Lower half of a motor's terminal box. Datum: middle of its underside; x rearward, y to the right seen from behind, z up.

- Motor: flat pad with a window 54 × 42 mm, centred at x = 3.25, crossed by a 69 × 28 mm arm. M4 threads 65 × 39 mm apart about the same centre. A gasket 1.3 mm thick when squeezed lies round the screws, with an opening of 69.2 × 43.2 mm.
- Two receptacles facing forward at y = 25 and −13, z = 36: flange 26 mm square, body 20 mm, M2.5 × 6 screws 19.8 mm apart, flange 3 mm thick, O-ring beneath.
- Board: 46 × 76 mm, middle at x = −11, underside at z = 9, M3 holes 33 × 67 mm apart.
- Lid: joint plane through z = 29, falling 28° rearward; rim 115 × 108 mm; two M5 screws 2.5 mm down the slope, at y = ±49. A gasket on the lid, 1.3 mm thick when squeezed, runs inside the screws.

It carries protective earth from an M4 lug to the motor. IP65. 4,000 a year.

The box must conduct earth and seal, so it is die-cast in A380, parted along its sloping rim. Walls are 2.5 mm and the floor 3 mm. Only the receptacles' seat, the collar and the faces that carry earth are milled; these stay bare when the box is painted.

The front wall is about 7 mm thick at the receptacles. Their M2.5 threads can then be blind, and no screw opens a leak into the box.

Under the floor a land stands 1.3 mm proud inside the gasket. It stops the squeeze and meets the motor's pad, metal to metal, beside the four screws. A 53.2 × 41.2 mm collar reaches 2.2 mm into the window and locates the box.

Inside are four drafted posts for the board and a spot-faced boss for the earth lug. The side walls bend inward round two outside scoops. Each scoop holds the boss of a lid screw, which so stays outside the sealed space.

The part in build123d (millimetres):

```python
"""Box base."""

import functools
import math
from build123d import *

FRONT_L = 45
HOUSING_L = 233
REAR_L = 86
REAR_AT = FRONT_L + HOUSING_L
STOCK = 0.5
DRAFT = 2
CLEAR = {2.5: 2.9, 3: 3.4, 4: 4.5, 5: 5.5}  # ISO 273 clearance holes
PITCH = {2.5: 0.45, 3: 0.5, 4: 0.7, 5: 0.8, 6: 1}
GASKET_T, SQUEEZE = 2, 0.7  # closed-cell sponge, squeezed until the milled land meets the motor's pad
GASKET_GAP = GASKET_T - SQUEEZE
HUB_BOSS_R = 4.5
REAR_PLATE_T = 4.5
REAR_END_T = 6
WINDOW_W = 42
WINDOW_L = 54
PAD_MID = (REAR_PLATE_T + REAR_L - REAR_END_T) / 2
PAD_SCREWS = (39, 65)  # across and along
WALL = 3
BOX_AT, BOX_L, BOX_W, BOX_H, BOX_R, BOX_DRAFT = 317, 94, 102, 60, 5, 1.2
SPLIT_Z = 29
SPLIT_TILT = 28
RIM_L = 115
RIM_W = 108
RIM_R = 8
BASE_RIM_T = 3
BOX_WALL = 2.5
BOX_FRONT_WALL = 7.5
BASE_RIM_BLEND = 1.2
LID_SCREW_U = 2.5
LID_SCREW_Y = 49
LID_TAP_DEEP = 11
SCOOP_L, SCOOP_Y, LID_BOSS_L, LID_BOSS_Z = 24, 46, 16, 12
COLLAR_H = 3.5
COLLAR = (WINDOW_L - 0.8, WINDOW_W - 0.8, 3)  # length, width, corners
PAD_OPENING, PAD_PLAY = (PAD_SCREWS[1] + 4.2, PAD_SCREWS[0] + 4.2, 2.1), 0.2  # the pad gasket lies round the land, outside the screws
BOX_SPOT_D, BASE_SEAT = 10, WALL - 0.3  # bare seats for the earth lug and the base screws' serrated washers
RECEPTACLE_Z, POWER_Y, SIGNAL_Y, RECEPTACLE_HOLE_D, RECEPTACLE_SCREWS = 36, 25, -13, 20, 19.8
RECEPTACLE_FLANGE = 26
RECEPTACLE_TAP_DEEP = 3.7
SEAT_X = -BOX_L / 2 + 0.7
POST_H, POST_R, BOX_EARTH, BOX_EARTH_H = 9, 3.5, (29, 30), 10
BOARD_X = -11
BOARD_HOLES = (33, 67)
UP = (Align.CENTER, Align.CENTER, Align.MIN)
DOWN = (Align.CENTER, Align.CENTER, Align.MAX)
SPLIT = Plane((0, 0, SPLIT_Z), x_dir=(1, 0, 0)).rotated((0, SPLIT_TILT, 0))


def tan(degrees):
    return math.tan(math.radians(degrees))


def corners_of(width, height):
    return [(i * width / 2, j * height / 2) for i, j in ((1, 1), (-1, 1), (-1, -1), (1, -1))]


PAD_X = REAR_AT + PAD_MID - BOX_AT
BOX_HOLES = [(PAD_X + x, y) for x, y in corners_of(*PAD_SCREWS[::-1])]
POSTS = [(BOARD_X + x, y) for x, y in corners_of(*BOARD_HOLES)]
RECEPTACLE_HOLES = [(middle + y, RECEPTACLE_Z + z) for middle in (POWER_Y, SIGNAL_Y) for y, z in corners_of(RECEPTACLE_SCREWS, RECEPTACLE_SCREWS)]
LID_HOLES = [(LID_SCREW_U, LID_SCREW_Y), (LID_SCREW_U, -LID_SCREW_Y)]


def section(points, plane=Plane.XZ):
    """A closed outline; a third number rounds that corner."""
    with BuildSketch() as sketch:
        with BuildLine():
            Polyline([p[:2] for p in points], close=True)
        make_face()
        for x, y, radius in (p for p in points if len(p) == 3):
            fillet(sketch.vertices().sort_by_distance((x, y, 0))[0], radius)
    face = sketch.face()
    return plane * (face if face.normal_at().Z > 0 else -face)


def rounded(plane, length, width, radius, at=(0, 0)):
    with BuildSketch(plane) as sketch:
        with Locations(at):
            RectangleRounded(length, width, radius)
    return sketch.sketch


def pocket(plane, at, length, width, radius, depth, floor_radius=0.0, draft=DRAFT):
    """A drafted block, from the plane along its normal: what a core takes out, or a boss, land or collar to add."""
    with BuildPart() as core:
        extrude(rounded(plane, length, width, radius, at), depth, taper=draft)
        if floor_radius:
            fillet(core.faces().sort_by(Axis(plane.origin, plane.z_dir))[-1].edges(), floor_radius)
    return core.part


def downward(z):
    return Plane((0, 0, z), x_dir=(1, 0, 0), z_dir=(0, 0, -1))


def post(radius, height):
    """A drafted boss that stands on z = 0; radius is its top's."""
    with BuildPart() as boss:
        Cone(radius + height * tan(DRAFT), radius, height, align=UP)
    return boss.part


def cored_lead(drill, depth):
    """The tapered hole that the die leaves for a drill, down from z = 0."""
    with BuildPart() as pin:
        Cone(drill / 2 - 0.15 - depth * tan(1.5), drill / 2 - 0.15, depth, align=DOWN)
    return pin.part


def tapped(size, depth, through=False):
    """A tapped hole that goes down from z = 0; a blind one is drilled two pitches deeper and ends in the drill's point."""
    core, end = (size - PITCH[size]) / 2, depth + 2 * PITCH[size]
    tip = [(0, -depth)] if through else [(core, -depth), (core, -end), (0, -end - core * tan(31))]
    with BuildPart() as hole:
        revolve(section([(0, 1), (size / 2, 1), (size / 2, -depth), *tip]))
    return hole.part


def box_outline(z, inset=0.0):
    """The base's wall at that height; it is widest at the top."""
    inset += (BOX_H - z) * tan(BOX_DRAFT) - 0.5
    return rounded(Plane.XY.offset(z), BOX_L - 2 * inset, BOX_W - 2 * inset, BOX_R + 0.5 - inset)


def rim_outline(plane, inset=0.0):
    return rounded(plane, RIM_L - 2 * inset, RIM_W - 2 * inset, RIM_R - inset)


def floor_window():
    return pocket(downward(WALL), (PAD_X, 0), WINDOW_L - 5, WINDOW_W - 5, 2, WALL + COLLAR_H, draft=3)


@functools.cache
def cast_box_base():
    with BuildPart() as room:
        extrude(rounded(downward(BOX_H), BOX_L - BOX_WALL - BOX_FRONT_WALL + 1, BOX_W - 2 * BOX_WALL + 1, 4, ((BOX_FRONT_WALL - BOX_WALL) / 2, 0)),
                BOX_H - WALL, taper=BOX_DRAFT + 0.2)
        fillet(room.faces().sort_by(Axis.Z)[0].edges(), 1.2)
        for side in (1, -1):  # the wall goes round the scoops and carries the lid's screws
            add(pocket(Plane.XY, (0, side * (SCOOP_Y - BOX_WALL + 10)), SCOOP_L + 2 * WALL + 2, 20, 6, BOX_H - 10, draft=BOX_DRAFT), mode=Mode.SUBTRACT)
        with Locations(POSTS):
            add(post(POST_R, POST_H), mode=Mode.SUBTRACT)
        with Locations(BOX_EARTH):
            add(post(HUB_BOSS_R, BOX_EARTH_H + STOCK), mode=Mode.SUBTRACT)
    with BuildPart() as rim:
        loft([rim_outline(SPLIT), rim_outline(Plane(Pos(0, 0, -BASE_RIM_T) * SPLIT.location), 0.1)], ruled=True)
        fillet(rim.faces().sort_by(Axis(SPLIT.origin, SPLIT.z_dir))[0].edges(), BASE_RIM_BLEND)
    with BuildPart() as base:
        extrude(box_outline(BOX_H), -BOX_H, taper=BOX_DRAFT)
        fillet(base.faces().sort_by(Axis.Z)[0].edges(), 2)
        for side in (1, -1):  # a scoop in each side, and in it the boss of a lid screw
            add(pocket(Plane.XY.offset(-1), (0, side * (SCOOP_Y + 10)), SCOOP_L, 20, 4, BOX_H - 15, draft=BOX_DRAFT), mode=Mode.SUBTRACT)
            add(pocket(downward(SPLIT_Z + 8), (0, -side * (RIM_W / 2 - 6.5)), LID_BOSS_L + 1, 12, 5.5, SPLIT_Z + 8 - LID_BOSS_Z, 2, BOX_DRAFT))
        split(bisect_by=SPLIT, keep=Keep.BOTTOM)
        add(rim.part)
        add(room.part, mode=Mode.SUBTRACT)
        length, width, corner = PAD_OPENING  # the land: the gasket's guide and stop, and the frame's earth path
        add(pocket(downward(0), (PAD_X, 0), length - 2 * PAD_PLAY, width - 2 * PAD_PLAY, corner - PAD_PLAY, GASKET_GAP + STOCK))
        length, width, corner = COLLAR  # locates the box in the window
        add(pocket(downward(0), (PAD_X, 0), length + 2 * STOCK, width + 2 * STOCK, corner + STOCK, COLLAR_H))
        add(floor_window(), mode=Mode.SUBTRACT)
        with Locations((*BOX_EARTH, BOX_EARTH_H + STOCK)):
            add(cored_lead(4 - PITCH[4], POST_TAP_DEEP), mode=Mode.SUBTRACT)
    return base.part


POST_TAP_DEEP = 6
SEAT_SIZE = (POWER_Y - SIGNAL_Y + RECEPTACLE_FLANGE + 1, RECEPTACLE_FLANGE + 1, 3)  # the receptacles' seat: across, high, corners

front = Plane((SEAT_X, 0, 0), x_dir=(0, 1, 0), z_dir=(1, 0, 0))
with BuildPart() as base:
    add(cast_box_base())
    extrude(rounded(front, *SEAT_SIZE, ((POWER_Y + SIGNAL_Y) / 2, RECEPTACLE_Z)), -2, mode=Mode.SUBTRACT)
    with Locations(front):
        with Locations((POWER_Y, RECEPTACLE_Z), (SIGNAL_Y, RECEPTACLE_Z)):
            Cylinder(RECEPTACLE_HOLE_D / 2, 2 * BOX_FRONT_WALL, align=UP, mode=Mode.SUBTRACT)
        with Locations([Location((y, z, 0), (180, 0, 0)) for y, z in RECEPTACLE_HOLES]):
            add(tapped(2.5, RECEPTACLE_TAP_DEEP), mode=Mode.SUBTRACT)
    with BuildSketch(downward(-GASKET_GAP)), Locations((PAD_X, 0)):  # land and collar are milled
        Rectangle(BOX_L, BOX_W)
        RectangleRounded(*COLLAR, mode=Mode.SUBTRACT)
    extrude(amount=COLLAR_H, mode=Mode.SUBTRACT)
    with Locations([(x, y, BASE_SEAT) for x, y in BOX_HOLES]):
        Cylinder(BOX_SPOT_D / 2, 2 * STOCK, align=UP, mode=Mode.SUBTRACT)
        Cylinder(CLEAR[4] / 2, 2 * WALL, align=DOWN, mode=Mode.SUBTRACT)
    with Locations([(x, y, POST_H) for x, y in POSTS]):
        add(tapped(3, POST_TAP_DEEP), mode=Mode.SUBTRACT)
    with Locations((*BOX_EARTH, BOX_EARTH_H)):
        Cylinder(BOX_SPOT_D / 2, 2 * STOCK, align=UP, mode=Mode.SUBTRACT)
        add(tapped(4, POST_TAP_DEEP), mode=Mode.SUBTRACT)
    with Locations(SPLIT), Locations(LID_HOLES):
        add(tapped(5, LID_TAP_DEEP), mode=Mode.SUBTRACT)

result = base.part
```
